- Keeps the thrust bearing of a steering worm from moving outward in its housing.
- Datum: the housing's flat mounting face, which a steel bracket covers when the unit is bolted on.
- The bearing sits in a 29.99 mm bore. Its outer ring, 30 mm across, ends 11 mm inside the datum.
- An M8 lock nut, 13 mm across flats and 9.2 mm high, turns with the worm inside the same space, as does the bearing's inner ring.
- Thrust reaches 1.6 kN in this direction when the steering motor stalls.
- It must come out by hand, so that the nut can be reached.
- 100 a year.

The bracket closes the bore, so a plain distance ring between it and the bearing is enough. No thread or groove has to be cut in the housing.

The length is 11 mm, from the outer ring to the mounting face. The outside is 29.9 mm, 0.09 mm under the bore, so the ring slides in and out by hand. The inside is 24 mm. It clears the nut's 15 mm corners by 4.5 mm and keeps the push on the bearing's outer ring.

That leaves a wall of 2.95 mm and an area of 250 mm². A thrust of 1.6 kN makes 6.4 MPa, so strength decides nothing. C45 turned from thick tube keeps its faces square and resists being hammered as the thrust reverses. The edges have 0.3 mm chamfers.

The model, in CadQuery:

```python
"""Worm sleeve. Its z is the housing's x: the mounting face lies at z = -54, and the bearing's outer ring ends at z = -43."""

import cadquery as cq

BEARINGS = {"608": (8, 22, 7), "3000": (10, 26, 12), "3001": (12, 28, 12), "6002": (15, 32, 9), "6003": (17, 35, 10),
            "3200": (10, 30, 14), "6204": (20, 47, 14), "6206": (30, 62, 16), "6007": (35, 62, 14)}
EPS_R = 54
WORM_BORES = [(28, EPS_R - 4), (24, -29)]  # diameter, x of the floor, from the motor's side
WORM_NUT_X = WORM_BORES[-1][1] - BEARINGS["3200"][2]  # a nut clamps bearing, spacer and worm on the motor's shaft: this bearing takes the thrust both ways

outside = BEARINGS["3200"][1] - 0.1
inside = WORM_BORES[-1][0]
edge = 0.3

# between the outer ring and the bracket
result = (
    cq.Workplane("XY", origin=(0, 0, -EPS_R))
    .circle(outside / 2)
    .circle(inside / 2)
    .extrude(WORM_NUT_X + EPS_R)
    .edges("%CIRCLE")
    .chamfer(edge)
)
```
